- Protects the exhaust filter in the roof of a biosafety cabinet from fingers and dropped objects.
- Air: 571 m³/h rises through it. Some must still escape if a box or folder is laid on top.
- Roof: flat, with an opening of 570 × 366 mm. Eight M5 studs stand 8.5 mm high round it; from the opening's centre they are at ±95 and ±285 mm along its length and ±197 mm across. Four weld nuts, 10 mm high with 22.5 mm flanges, stand beyond its ends, at ±325 mm along and ±178 mm across.
- Room: up to 89 mm above the roof. Beyond that, the 250 mm that must stay free below a 2700 mm ceiling is lost at the highest stand setting.
- Removable, as an exhaust canopy may take its place on the same studs.
- Indoors, wiped with 70% ethanol and sometimes bleach.
- 2,000 a year.

Air must pass even with something lying on the guard, so it is a raised channel with a slotted flap at each end. The top stands 70 mm above the roof, within the 89 mm allowed. If it is covered, the 26 upright slots of each flap still offer 2 × 26 × 381 mm², about 19,800 mm².

The sheet is 304, 1.5 mm thick, punched on a turret and folded. The 272 equal slots, 220 in the top and 52 in the flaps, suit a cluster tool that punches two at a stroke, 136 strokes in all. It is turned by 90° for the flaps.

Each slot is 56 × 7 mm, too narrow for a finger. Those in the top alone open 83,900 mm², so the air passes at 0.159 / 0.0839 = 1.9 m/s at most and loses little pressure. Webs of 6 mm between the slots and 10 mm between the rows keep the top stiff.

Open ends would not keep fingers out: even on a guard only 25 mm high they would be 23.5 mm high, and the filter's opening starts only 25 mm inside them. So a turned-down flap closes each end, and the height of 70 mm lets it take the same 56 × 7 mm slots upright. Beside each flap a gap of 6 mm to the long wall leaves the bends free, and is too narrow for a finger as well.

The channel is 620 mm long and 369 mm wide inside, so it spans the whole opening. Its long edges turn down, then outwards as 20 mm flanges that lie on the roof. These take the eight studs in 5.5 mm holes, with the nuts in easy reach from above.

The part in build123d (millimetres):

```python
"""Exhaust guard. Covers the exhaust filter; the slots in its end flaps stay open if something is laid on it. Its top is at z = 0, and the roof at z = -70."""

from itertools import pairwise
from build123d import *

T = 1.5
SEAL = 20
M5 = 5.5
SIDES = (-1, 1)  # left, right
DIFFUSER_SLOT = (56, 7)
CANOPY_STUDS = [(x, s * 197) for x in range(-285, 286, 190) for s in SIDES]  # from the centre of the roof's opening
GUARD, GUARD_HIGH, GUARD_PITCH, GUARD_COUNT = (620, 372), 70, (13, 66), (44, 5)
END_COUNT, RELIEF = 26, 2 * T  # slots in each end flap; width of the bend reliefs beside it


def folded(*points, t=T, r=None):
    """Sketches the section of a folded sheet. It lies left of the line through the points; r: inside radii."""
    line = [Vector(p) for p in points]
    left = [(b - a).normalized().rotate(Axis.Z, 90) for a, b in pairwise(line)]
    other = [p + (m + n) * (t / (1 + m.dot(n))) for p, m, n in zip(line, left[:1] + left, left + left[-1:])]
    with BuildSketch() as section:
        Polygon(*line, *other[::-1], align=None)
        for k, radius in enumerate(r or [t] * (len(line) - 2), 1):
            corners = (other[k], line[k]) if left[k - 1].cross(left[k]).Z > 0 else (line[k], other[k])
            for corner, size in zip(corners, (radius, radius + t)):
                fillet(section.vertices().sort_by_distance(corner)[0], size)
    add(section.sketch)


size = GUARD
lip = GUARD_HIGH
slot = DIFFUSER_SLOT
pitch = GUARD_PITCH
count = GUARD_COUNT
studs = CANOPY_STUDS
hole = M5
flanged = True

x, y = size[0] / 2, size[1] / 2
field = Face(Rectangle(size[0] - 6 * T, size[1] - 6 * T).wire(), GridLocations(*pitch, *count) * SlotOverall(*slot, rotation=90).wire())
with BuildPart() as channel:
    with BuildSketch(Plane.YZ):
        folded(*([(y + SEAL, T - lip), (y, T - lip)] if flanged else [(y, -lip)]), (y, 0), (y - 3 * T, 0))
        mirror(about=Plane.YZ)
    extrude(amount=size[0] / 2, both=True)
    with BuildSketch(Plane.XZ):  # end flaps, 1 mm clear of the roof; they keep fingers out
        folded((x, 1 - lip), (x, 0), (x - 3 * T, 0))
        mirror(about=Plane.YZ)
    extrude(amount=y - 3 * T - RELIEF, both=True)
    with BuildSketch(Plane.YZ), Locations((0, -lip / 2)), GridLocations(pitch[0], 0, END_COUNT, 1):
        SlotOverall(*slot, rotation=90)
    extrude(amount=size[0], both=True, mode=Mode.SUBTRACT)
    extrude(field, amount=T, dir=(0, 0, -1))
    if studs:
        with Locations(*studs):
            Hole(hole / 2)

result = channel.part
```
